Under the front corner of a cleaning robot a side brush turns at about 230 rpm and sweeps dirt inward. The hub carries its bristles and is driven from above.

All heights are from the floor, on the brush's axis, in mm:

- drive stub: hexagon from 22 down to 12, 6.9 across flats at the top and tapering by 0.6° a side to 6.7 at its end, with a pilot for a 2.9 screw in that end;
- bearing above it: the inner ring's face is at 22, 8 inside and 10.6 outside, and has to be clamped;
- robot's underside: at 11, with a 20 mm hole for the hub;
- two bristle tufts, opposite each other, each 4 wide and 1.7 thick at the root, which starts 6 from the axis;
- nothing rigid below 4, or it would catch on sills.

Peak torque is 0.04 N m. The brush hits chair legs and winds up hair. The user replaces it with a screwdriver. Build rate: 300,000 a year.

A part that keeps striking furniture should be tough rather than stiff, so it is moulded in PA6.

A slim sleeve rises through the 20 mm hole. Its 10.4 mm end face presses only on the bearing's inner ring. The hexagonal socket is 7.0 mm across at its mouth, tapers like the stub and is slightly deeper than it, so the screw clamps the ring and the hexagon carries the torque. The screw's head sits in a 7 mm recess from below.

Under the robot the sleeve widens to a 26 mm disc with a bar 40 mm long and 7 mm wide, both 2.5 mm thick. Their top is at 9 mm, 2 mm clear of the underside. On the bar, pairs of ribs 13 mm long form channels 4 mm wide and 1.7 mm deep. The tufts are bonded in these, and the ribs take the sideways pull. The lowest point is at 4.8 mm, 0.8 mm above the limit.

CAD program (build123d, mm):

```python
"""Brush hub. Z = 0 lies on the brush's axis, 25 (CASE_Z) above the floor; BRUSH_Z is a height from the floor."""

import math
from build123d import *

def polar(r, angle, about=(0, 0)):
    return about[0] + r * math.cos(math.radians(angle)), about[1] + r * math.sin(math.radians(angle))


DRAFT = 0.6
CLEAR = 3.4
HEX, HEX_END = 6.9, -13
BRUSH_TURN = 36
CASE_Z = 25
BRUSH_Z, TUFT_T = 6.5, 1.7  # the hub and its tufts' roots stay more than 4 above the floor


def flat(edges):
    face = Face(Wire(edges))
    return face if face.normal_at().Z > 0 else -face


def outline(*corners):
    """A closed sketch through corners (x, y) or (x, y, radius)."""
    points, runs = [Vector(*c[:2]) for c in corners], []
    for k, corner in enumerate(corners):
        p, r = points[k], corner[2] if len(corner) > 2 else 0
        a, b = (points[k - 1] - p).normalized(), (points[(k + 1) % len(points)] - p).normalized()
        half = math.acos(max(-1, min(1, a.dot(b)))) / 2
        runs.append((p + a * (r / math.tan(half)), p + (a + b).normalized() * (r / math.sin(half) - r), p + b * (r / math.tan(half))) if r > 0 else (p,))
    edges = []
    for run, after in zip(runs, runs[1:] + runs[:1]):
        edges += [Edge.make_three_point_arc(*run)] if len(run) == 3 else []
        edges += [Edge.make_line(run[-1], after[0])] if (run[-1] - after[0]).length > 1e-6 else []
    return flat(edges)


def rect(x0, x1, y0, y1, r=0, grow=0):
    (x0, x1), (y0, y1) = sorted((x0, x1)), sorted((y0, y1))
    return outline(*[(x, y, r + grow if r else 0) for x, y in ((x0 - grow, y0 - grow), (x1 + grow, y0 - grow), (x1 + grow, y1 + grow), (x0 - grow, y1 + grow))])


def block(w, h, at=(0, 0), r=0, grow=0):
    return rect(at[0] - w / 2, at[0] + w / 2, at[1] - h / 2, at[1] + h / 2, r, grow)


def disc(d, at=(0, 0)):
    return flat([Edge.make_circle(d / 2, Plane((at[0], at[1], 0)))])


def discs(d, points):
    return [disc(d, p) for p in points]


def hexagon(across):
    return outline(*[polar(across / math.sqrt(3), 60 * k) for k in range(6)])


def prisms(sketches, z0, z1, draft=DRAFT, on=Plane.XY):
    """Sketches drawn at z0 and extruded to z1, narrowing by the draft."""
    solids = []
    for face in [f for s in (sketches if isinstance(sketches, list) else [sketches]) for f in s.faces()]:
        solid = Solid.extrude(Pos(0, 0, z0) * face, (0, 0, z1 - z0))
        if draft:
            sides = [f for f in solid.faces() if abs(f.normal_at().Z) < 0.5]
            solid = solid.draft(sides, Plane((0, 0, z0), z_dir=(0, 0, z1 - z0)), draft)
        solids.append(on.location * solid)
    return solids


def pad(sketches, z0, z1, draft=DRAFT, on=Plane.XY):
    add(prisms(sketches, z0, z1, draft, on))


def pocket(sketches, z0, z1, draft=DRAFT, on=Plane.XY):
    add(prisms(sketches, z0, z1, draft, on), mode=Mode.SUBTRACT)


def holes(points, d, z0, z1, on=Plane.XY):
    pocket(discs(d, points), z0, z1, 0, on)


def turned(*profile, at=(0, 0), mode=Mode.ADD, on=Plane.XY):
    """A profile of corners (radius, z) or (radius, z, corner radius), revolved about an upright axis."""
    add(on.location * Pos(*at) * Solid.revolve(Plane.XZ * outline(*profile), 360, Axis.Z), mode=mode)


def hex_hub(end, turn=0):
    """The socket and screw seat, by which the hub sits on the drive stub and clamps the bearing's inner ring. The hexagon carries the torque, not the screw."""
    pocket(Rot(0, 0, turn) * hexagon(HEX + 0.1), -3, HEX_END - 0.15)
    holes([(0, 0)], CLEAR, HEX_END, HEX_END - 2)
    pocket(disc(7), end, HEX_END - 2)


end = BRUSH_Z - CASE_Z
with BuildPart() as hub:
    turned((0, -3), (5.2, -3), (5.6, end + 2.5), (12, end + 2.5), (13, end), (0, end))
    pad(block(40, 7, r=1), end, end + 2.5, 2)
    pad([rect(x * 6, x * 19, y * 2, y * 3.5) for x in (1, -1) for y in (1, -1)], end, end - TUFT_T, 0)  # channels for the tufts
    hex_hub(end, -BRUSH_TURN)

result = hub.part
```
